Please design the housing for the driven end of a robot's main brush. A short 10 mm shaft runs there in two 6900 bearings (10 × 22 × 6 mm) side by side, and carries a belt pulley on its outer end.

The housing sits in an 8 mm aluminium side plate with a 28 mm hole and three M3 threads on a 35 mm circle. Measured outward from that plate's outer face, the bearings' outer end is at 3 mm, the pulley begins at 5.5 mm, and the belt runs at about 12 mm. The pulley is 42 mm across, so nothing may stand in its way. On the inner side a 13.8 mm shaft collar must pass, and the turning brush's end comes as near as 13 mm inward of the plate's outer face. On the outer side a belt guard, 44.6 mm wide inside, stands on the plate round the housing.

The belt pulls with up to 100 N. Hair and fine dust get everywhere. We build 200 robots a year, one housing in each.

Two bearings take 12 mm and the plate is only 8 mm thick, so they need a housing of their own. The belt overhangs the outer bearing by 12 mm and the bearings' centres are 6 mm apart. The outer one therefore bears 100 × 18/6 = 300 N, which a 6900 stands.

The cup is turned from 6061. A 3 mm flange, 44 mm across, lies on the plate, and the body of 27.95 mm passes through the hole. The seat is 12 mm deep and ends at a 2 mm lip with a 19 mm bore. That lip stops the outer rings and lets the collar through. It doesn't keep out hair or dust, as 2.6 mm stay open all round the collar. Both bearings are therefore 6900-2RS, with rubber seals on both sides; open ones won't last here. They have the same outer size, so the seat suits them. Their seals reach in to about 13 mm, though, where the 13.8 mm collar could rub. The shaft's designer is therefore asked to turn the collar down to 12.5 mm over the last 0.5 mm before the bearing, and to make the spacer between outer bearing and pulley no wider than that.

The seat is 22.03 mm wide, a slip fit for retaining compound, so the thin wall isn't stretched by a press fit. Flange, seat and lip are cut in one chucking, which keeps the shaft square to the plate.

The three screws are countersunk, because only 2.5 mm separate flange and pulley.

CAD program (CadQuery, mm):

```python
"""Bearing cup. Its body passes through the side plate; z = 0 at the flange's outer face, 3 mm outside the plate, and z points inward."""

import cadquery as cq

CLEAR = {3: 3.4, 4: 4.5, 5: 5.5, 6: 6.6, 8: 9}
BEARING_D = 22  # 6900-2RS: the lip leaves the collar's gap open, and rubber seals keep out hair and dust
BEARING_W = 6
BONDED_SEAT = BEARING_D + 0.03  # for retaining compound
CUP_CIRCLE, CUP_FLANGE, CUP_FLANGE_T, CUP_SEAT, CUP_L, SHOULDER_BORE = 35, 44, 3, 28, 14, 19


def half_section(*corners):
    """The outline (radius, z) of a round piece, to revolve about z."""
    return cq.Workplane("XZ").polyline(corners).close()


def countersunk(holes, m):
    """The seat of an ISO 10642 screw at each point."""
    return holes.cskHole(CLEAR[m], 2 * 1.13 * m, 90)


bore, lip, body, flange = BONDED_SEAT / 2, SHOULDER_BORE / 2, (CUP_SEAT - 0.05) / 2, CUP_FLANGE / 2
cup = half_section(
    (bore + 0.4, 0),
    (flange, 0),
    (flange, CUP_FLANGE_T),
    (body, CUP_FLANGE_T),
    (body, CUP_L - 0.5),
    (body - 0.5, CUP_L),
    (lip, CUP_L),
    (lip, 2 * BEARING_W),
    (bore, 2 * BEARING_W),
    (bore, 0.4),
).revolve(360, (0, 0), (0, 1))

# seen from outside, y points the other way: 90 degrees here is the cup's -y
outer_face = cq.Plane(origin=(0, 0, 0), xDir=(1, 0, 0), normal=(0, 0, -1))
cup = countersunk(cup.copyWorkplane(cq.Workplane(outer_face)).polarArray(CUP_CIRCLE / 2, 90, 360, 3), 3)

result = cup
```
